A sliding battery latch has a post, 6 mm wide and 12 mm long, that passes down through a 6.5 mm slot in a housing floor, and this part fixes to the post's end under the floor so that the latch can slide but not lift out. Measured along the slide from the post's spring end, the post has pilot holes for 2.2 mm screws at 3 and 9 mm and ends 0.2 mm below the floor; a 5 mm coil spring lies in the open slot from −14 to 0, and the well under the floor is 17 mm wide, runs from −15 to +14 and is 4.5 mm deep, screw heads included. The latch moves 5 mm toward the spring and may be jerked outward with 30 N; 200 a year are needed.

Two jobs fall to one plate: it holds the latch down, and it closes the slot under the spring. A flat piece of sintered PA12 does both and slides well enough for a latch, with no tool for 200 a year.

It is 16 mm wide, so it overlaps the 6.5 mm slot by 4.75 mm on each side, and those strips carry the 30 N. It is 23 mm long, from −9.5 to +13.5. That reaches well past the post on the spring's side and covers all but the last 4.5 mm of the spring. When the latch is pushed back 5 mm, the plate ends at −14.5, still 0.5 mm short of the well's end.

At 2 mm thick it leaves 2.3 mm below for the screw heads. It is screwed against the post, whose extra 0.2 mm keeps it from pinching the floor. Two 2.4 mm holes stop it turning, and 3 mm corners follow the well.

CAD program (build123d, mm):

```python
"""Latch keeper. Y runs along the slide, away from the spring, with the post's spring end at Y = 60; the floor's underside is at Z = -10, and the latch lies above it."""

from build123d import *

CUT = Mode.SUBTRACT
CLEAR = {2: 2.4, 3: 3.4, 4: 4.5, 5: 5.5}
WALL = 2
LATCH_FLOOR = -10
LATCH_SCREWS = [(0, 63), (0, 69)]
KEEPER_SIZE = (16, 23)
KEEPER_Y = 62


def rod(d, z0, z1, at=((0, 0),), on=Plane.XY, mode=Mode.ADD):
    with Locations(*[on.location * Pos(x, y, (z0 + z1) / 2) for x, y in at]):
        Cylinder(d / 2, abs(z1 - z0), mode=mode)


def bore(d, z0, z1, at=((0, 0),), on=Plane.XY):
    rod(d, z0, z1, at, on, CUT)


def raise_(sketch, z0, z1, on=Plane.XY, mode=Mode.ADD):
    extrude(sketch.moved(on.offset(z0).location), amount=z1 - z0, dir=on.z_dir, mode=mode)


def oblong(width, height, radius, at=((0, 0),)):
    with BuildSketch() as sketch:
        with Locations(*at):
            if 2 * radius < min(width, height):
                RectangleRounded(width, height, radius)
            else:
                SlotOverall(max(width, height), min(width, height), rotation=90 * (height > width))
    return sketch.sketch


with BuildPart() as keeper:
    raise_(oblong(*KEEPER_SIZE, 3, [(0, KEEPER_Y)]), LATCH_FLOOR - 0.2 - WALL, LATCH_FLOOR - 0.2)
    bore(CLEAR[2], LATCH_FLOOR - 3, LATCH_FLOOR, LATCH_SCREWS)

result = keeper.part
```
